Four of these toothed pulleys work in each robot arm, three on motors and one on a driven shaft: 6,000 a year.

- Belt: 3 mm pitch GT profile, 6 mm wide; 24 teeth. The belt's middle runs 9 mm from the pulley's inner end.
- Shafts: 5 mm, with a flat 0.5 deep.
- The driven shaft's pulley rests on a ball bearing's inner ring, 7.6 mm across, and must not touch the outer ring.
- The belt must be guided on the inner side. On the outer side the driven pulley stays open, so that an endless belt slides off. The motor pulleys there receive a separate rim with a 13 mm press spigot, 4 long.
- Up to 6,000 rpm and 0.48 N m, in both directions.

Aluminium 6061-T6 keeps the inertia low. I turn the blank, mill the grooves from the open end and anodise it. The hub, 28 mm across against 22.2 over the teeth, serves as the inner belt guide, so the driven pulley needs no added flange.

The toothed part is 7 mm long for the 6 mm belt. A 7.4 mm nose stands 0.5 proud of the hub; it meets the bearing's inner ring alone.

Two M3 set screws sit in the hub 90° apart, 3 mm from the end. One bears on the flat with a tip 2 mm across: 0.48 N m asks 480 N at its edge, 1 mm off the middle. The other takes up the play.

The outer end has a socket 13 mm wide and 4.5 deep for the rim's spigot. It leaves 3.4 mm of metal under the tooth roots and 8 mm of bore on the shaft. One part so serves all four places.

CAD program (CadQuery, mm):

```python
"""Small pulley 5."""

import math
import cadquery as cq

BELT_PITCH = 3
PITCH_LINE = 0.38
GROOVE_DEPTH, GROOVE_ROOT, GROOVE_FLANK, GROOVE_OFFSET, GROOVE_TIP = 1.14, 0.85, 1.52, 0.58, 0.3
SMALL_TEETH = 24
PULLEY_NOSE, PULLEY_HUB, PULLEY_FACE, RIM_BOSS, RIM_DEPTH = 0.5, 5.5, 7, 13, 4
PULLEY_SCREW_Z = 3


def tip_radius(teeth):
    return teeth * BELT_PITCH / (2 * math.pi) - PITCH_LINE


def turned(p, angle):
    """A point turned about z, in degrees."""
    c, s = math.cos(math.radians(angle)), math.sin(math.radians(angle))
    return cq.Vector(p.x * c - p.y * s, p.x * s + p.y * c)


def groove(teeth):
    """Half of a 3GT groove on the x axis: (end, radius) of its root, flank and tip arcs, from the middle of the root; the tip's is negative."""
    tip = tip_radius(teeth)
    root = cq.Vector(tip - GROOVE_DEPTH + GROOVE_ROOT, 0)
    flank = root + cq.Vector(math.sqrt((GROOVE_FLANK - GROOVE_ROOT) ** 2 - GROOVE_OFFSET ** 2), -GROOVE_OFFSET)
    r, reach = tip - GROOVE_TIP, GROOVE_FLANK + GROOVE_TIP
    angle = math.degrees(math.acos((r ** 2 + flank.Length ** 2 - reach ** 2) / (2 * r * flank.Length)))
    corner = turned(flank.normalized(), angle) * r
    return [(root + (root - flank).normalized() * GROOVE_ROOT, GROOVE_ROOT),
            (flank + (corner - flank).normalized() * GROOVE_FLANK, GROOVE_FLANK),
            (corner.normalized() * tip, -GROOVE_TIP)]


def groove_arcs(teeth):
    """One whole groove, anticlockwise round the pulley: (start, end, radius) of each arc."""
    (a, root), (b, flank), (c, tip) = groove(teeth)
    points = [cq.Vector(p.x, -p.y) for p in (c, b, a)] + [a, b, c]
    return list(zip(points, points[1:], (tip, flank, root, flank, tip)))


teeth = SMALL_TEETH
shaft = 5
screw = 3

tip = tip_radius(teeth)
hub_r, hub = round(tip + 2.5), PULLEY_HUB
r, top = shaft / 2, hub + PULLEY_FACE

# toothed rim
arcs = groove_arcs(teeth)
first = arcs[0][0]
rim = cq.Workplane("XY", origin=(0, 0, hub)).moveTo(first.x, first.y)
for k in range(teeth):
    for _, end, radius in arcs:
        p = turned(end, 360 * k / teeth)
        rim = rim.radiusArc((p.x, p.y), radius)
    p = turned(first, 360 * (k + 1) / teeth)
    rim = rim.radiusArc((p.x, p.y), -tip)
rim = rim.close().extrude(PULLEY_FACE)

# hub with its nose, then the bore and the hollow in the rim
part = (
    cq.Workplane("XY", origin=(0, 0, PULLEY_NOSE)).circle(hub_r).extrude(hub - PULLEY_NOSE)
    .union(cq.Workplane("XY").circle(r + 1.2).extrude(PULLEY_NOSE))
    .union(rim)
    .cut(cq.Workplane("XY").circle(r).extrude(top))
    .cut(cq.Workplane("XY", origin=(0, 0, top)).circle(RIM_BOSS / 2).extrude(-(RIM_DEPTH + 0.5)))
)

# set screws, threads at their major diameter
depth = hub_r - r + 1
result = (
    part
    .cut(cq.Workplane("YZ", origin=(hub_r, 0, PULLEY_SCREW_Z)).circle(screw / 2).extrude(-depth))
    .cut(cq.Workplane("XZ", origin=(0, hub_r, PULLEY_SCREW_Z)).circle(screw / 2).extrude(depth))
)
```
